A spring-loaded pin locks the turning flange of a log grapple, and this part guides the pin and turns a lever's swing into its withdrawal. Heights are from the underside of a 6 mm deck. A 12 mm stop plate lies on the deck, and the flange's underside is at +21. Deck and stop plate have 32.2 mm holes for this part; a stay below, from −42 to −32, has a 38.2 mm hole. The pin has a 15.7 mm stem and a 21.7 mm head that starts at +1 and enters the flange by 8 mm. Its spring, 21.3 mm outside and 38 mm long as fitted, pushes up under the head. A 12 mm lever stands out from one side of the stem, at −53 when locked. A quarter turn by hand, with 100 N at most, must free the pin and leave it parked. A twisting log can press the head sideways with 37 kN. Mud and rain; 300 a year.

Guide, spring housing and cam share one axis, so one turned S355 piece does all three, with the cam milled into its lower rim.

The 38 mm body stops under the deck, and a 32 mm neck rises to +16, leaving 5 mm below the flange. Deck and stop plate surround the neck over its full height, so its 5 mm wall is backed where the pin presses. Over the 15 mm of guided head, 37 kN gives about 115 MPa on average. The flange presses some 9 mm above the neck's mouth, though, so the pin tips: it bears on the top of the neck and, the other way, on the top of the stem's bore at −37. With the load at +25 and the neck's top 6 mm carrying, that is 37 × 62/50 = 46 kN, or about 350 MPa. This is S355's yield, so the mouth will bed in a little, but the stop plate round it keeps it from spreading.

A 22 mm bore runs down to −37 as the spring's seat. Below it a 16 mm bore guides the stem.

In the rim, a notch 14 mm deep holds the lever when locked. A ramp leaves it gently, while the pin may still be loaded, then steepens. A second notch a quarter turn away is only 4.5 mm deep. The pin therefore parks 9.5 mm lower, 1.5 mm clear of the flange. Both notches are 12.4 mm wide for the 12 mm lever.

The model, in CadQuery:

```python
"""Lock tube. The lever stands in the deep notch to lock. Swung along the ramp it draws the pin, and drops into the shallow notch.

The model's z runs up from the tube's lower rim, 61 mm below the deck's underside. The heights in DECK_TOP, LOCK_Z and LOCK_SEAT
count from another zero, 972 mm below that underside."""

import math

import cadquery as cq

PLATE = 6
UP = (True, True, False)
DECK_TOP = 978
LOCK_D = 38
LOCK_NECK = 32
LOCK_Z = (911, 988)
LOCK_HEAD = 22
LOCK_STEM = 16
LOCK_SEAT = 935
LOCK_NOTCH, LOCKED, PARKED = 12.4, 14, 4.5  # the notches' width, and how deep the lever lies in each
RAMP_SLOPE, RAMP_END = 22, 19.5  # between them it starts gently, while the pin is still loaded


def lock_ramp(plane):
    """The deep notch and the ramp that leaves it, as (across, depth) from the tube's lower rim."""
    r = LOCK_NOTCH / 2
    end = math.radians(90 + RAMP_SLOPE)
    middle = end / 2
    return (
        plane.moveTo(r, 0)
        .lineTo(r, LOCKED - r)
        .threePointArc(
            (r * math.cos(middle), LOCKED - r + r * math.sin(middle)),
            (r * math.cos(end), LOCKED - r + r * math.sin(end)),
        )
        .tangentArcPoint((-RAMP_END, 0), relative=False)
    )


neck = cq.Workplane("XY").circle(LOCK_NECK / 2).extrude(LOCK_Z[1] - LOCK_Z[0])
stem = cq.Workplane("XY").circle(LOCK_STEM / 2).extrude(LOCK_Z[1] - LOCK_Z[0])
head = (
    cq.Workplane("XY")
    .workplane(offset=LOCK_SEAT - LOCK_Z[0])
    .circle(LOCK_HEAD / 2)
    .extrude(LOCK_Z[1] - LOCK_SEAT)
)
parked = cq.Workplane("XY").box(LOCK_NOTCH, LOCK_D, PARKED, centered=UP)
ramp = lock_ramp(cq.Workplane("YZ").workplane(offset=-LOCK_NOTCH / 2)).close().extrude(LOCK_D)

tube = (
    cq.Workplane("XY")
    .circle(LOCK_D / 2)
    .extrude(DECK_TOP - PLATE - LOCK_Z[0])
    .union(neck)
    .cut(stem)
    .cut(head)
    .cut(parked)
    .cut(ramp)
)

result = tube
```
